A hollow shaft has to join a motor's rotor, a gear's input hub and a brake clutch. It turns at up to 3,750 rpm with 0.8 N m at most. z = 0 is the end of the gear's hub, positive toward the brake.

- Gear hub: steel, Ø25 outside, Ø19 bore, lying below z = 0. The gear's case ends at z = -14.
- Rotor: bore Ø33, from z = -10 to 4, bonded on.
- Bearing inside the shaft: outer ring Ø23, z = 0 to 4.
- Fixed plate round the shaft: hole Ø35, from z = 7.5 to 10.
- Clutch: a stack 7 mm high from z = 17. Its discs have Ø30.2 bores with two flats 27.2 apart, and a 30 × 1.5 circlip (DIN 471) holds them.
- Encoder ring: bore Ø30, z = 25.5 to 29, with a set screw.
- Through the middle runs a Ø16.5 tube, with a Ø19 hub on it from z = 22.5 up. At z = 29.5 this hub widens to Ø34, so the shaft must end below.

Quantity: 4,500 a year.

The hardest duty is the grip on the gear's hub. I bore the shaft 0.045 mm under Ø25. Over 12 mm that presses with about 50 MPa and holds some 60 N m at friction 0.1, far above 0.8. It also stretches the shaft's wall to about 190 MPa, which C45 bears without hardening.

The part is turned. The hub's bore and the bearing's seat, Ø22.99, are then ground, as both set how true the rotor runs.

Outside, the rotor stands against a Ø36 collar on a Ø32.95 seat, which leaves 0.05 mm for glue. The collar ends 1 mm clear of the gear's case. A Ø32.6 shoulder at z = 17 carries the clutch. From there up the shaft is Ø30 with two flats 27 apart, which drive the discs and also give the encoder's set screw a flat to bear on. The circlip's groove is Ø28.6. The upper bore is Ø20, so the Ø19 hub runs free.

The model, in OpenSCAD:

```openscad
// Small rotor shaft. The end of the gear's hub, z = 0 in the brief, lies at z = 2 here.

$fn = 96;

gear_end = -12;  // reducer size 17
input_d = 25;
input_end = 2;
tube_bearing = [17, 23, 4];  // 6703
stack_z = -6;
stack = 10;
rotor_bore = 33;
deck = 9.5;
shaft_bore = 20;

LEAD_IN = 0.5;
BOND = 0.05;
// interference of the rotor shaft on the wave generator, and on the tube bearing
HUB_GRIP = 0.045;
BEARING_GRIP = 0.01;
DISC_T = 1;
WAVE_HEIGHT = 2;
RATCHET_Z = 13.5;
RATCHET_T = 2;
SHAFT_END = 30;
SHAFT_FLAT = 13.5;
SHAFT_COLLAR = 32.6;
WAVE_Z = RATCHET_Z - DISC_T - WAVE_HEIGHT;
CLIP_Z = RATCHET_Z + RATCHET_T + DISC_T;
COLLAR_Z = WAVE_Z - DISC_T;
SHAFT_TOP = 21.5;

// Revolves an outline of [diameter, z] about z.
module turn(profile) {
    rotate_extrude()
        polygon([for (p = profile) [p[0] / 2, p[1]]]);
}

module ring(outer, inner, z0, z1) {
    turn([[inner, z0], [outer, z0], [outer, z1], [inner, z1]]);
}

bearing_relief = (tube_bearing[0] + tube_bearing[1]) / 2 + 1;

// From the encoder's end to the collar that the rotor stands on.
rotor_seat = rotor_bore - BOND;
low = stack_z - 2;
high = max(input_end + tube_bearing[2], stack_z + stack) + 3;
shaft_outside = [
    [SHAFT_END - 1, deck + SHAFT_TOP],
    [SHAFT_END, deck + SHAFT_TOP - LEAD_IN],
    [SHAFT_END, deck + COLLAR_Z],
    [SHAFT_COLLAR, deck + COLLAR_Z],
    [SHAFT_COLLAR, high],
    [rotor_seat, high - LEAD_IN],
    [rotor_seat, low],
    [rotor_bore + 3, low],
    [rotor_bore + 3, gear_end + 1]
];

// Both seats are ground.
grip = input_d - HUB_GRIP;
bearing_seat = tube_bearing[1] - BEARING_GRIP;
bearing_end = input_end + tube_bearing[2];
shaft_inside = [
    [grip + 1, gear_end + 1],
    [grip, gear_end + 1 + LEAD_IN],
    [grip, input_end],
    [bearing_seat + 0.6, input_end],
    [bearing_seat, input_end + 0.3],
    [bearing_seat, bearing_end],
    [bearing_relief, bearing_end],
    [bearing_relief, bearing_end + 1],
    [shaft_bore, bearing_end + 1],
    [shaft_bore, deck + SHAFT_TOP]
];

// DIN 471, 30 x 1.5
CLIP_GROOVE = 28.6;
CLIP_T = 1.5;

difference() {
    turn(concat(shaft_outside, shaft_inside));
    ring(SHAFT_END + 1, CLIP_GROOVE, deck + CLIP_Z, deck + CLIP_Z + CLIP_T + 0.1);
    // the flats drive the friction discs
    for (side = [1, -1])
        translate([side * (SHAFT_FLAT + 5), 0, deck + COLLAR_Z + SHAFT_TOP / 2])
            cube([10, SHAFT_END, SHAFT_TOP], center = true);
}
```
